A backup cell for a robot's encoders lies in a shallow plastic box in the rear panel. This is the lid, opened every few years.

The box has a flange of 45 x 67 mm, with R3 corners, around a cross-shaped opening: a bay of about 15 x 55 mm for the cell, and across it one of about 35 x 36 mm for two fingers and the plug. The cell, Ø14.5 mm, ends 0.5 mm below the flange's face and must not fall out or rattle far. Two M3 threads lie behind the flange at (18, 29) and (−18, −29) mm from its middle; the lid's screws pass through the flange into them, and alone hold the box in the panel. The lid stands on the outside of the robot, where sleeves and cables brush past. 2,000 are needed a year.

The lid only has to close the opening and keep the cell in. A flat ABS plate, 2 mm thick, does both: it lies on the flange and leaves the cell 0.5 mm of play.

It has the flange's own outline, 45 x 67 mm with R3 corners, so no edge stands over. The outer edge is chamfered by 0.8 mm, so that sleeves and cables slide off.

Two Ø3.4 holes in opposite corners take the M3 screws. They hold the box too, and are enough for two pieces this small and light. The lid opens quickly, but the box is then loose in the panel and must be held while the cell is changed. Moulding gives the holes and chamfer without further work.

The model, in build123d:

```python
"""Battery cover."""

from build123d import *

CLEAR = {3: 3.4, 4: 4.5, 5: 5.5, 6: 6.6, 8: 9}


def shifted(points, x, y=0):
    return [(a + x, b + y) for a, b in points]


LID_AT, LID_W, LID_H, LID_T = (28, 117.5), 45, 67, 2
LID_SCREWS = shifted([(18, 29), (-18, -29)], *LID_AT)


def cut_rounds(d, points):
    with Locations(*points):
        Circle(d / 2, mode=Mode.SUBTRACT)


def lid_plate():
    with BuildSketch() as plan:
        RectangleRounded(LID_W, LID_H, 3)
        cut_rounds(CLEAR[3], shifted(LID_SCREWS, -LID_AT[0], -LID_AT[1]))
    return plan.sketch


with BuildPart() as part:
    extrude(lid_plate(), LID_T)
    chamfer(part.faces().sort_by(Axis.Z)[-1].outer_wire().edges(), 0.8)

result = part.part
```
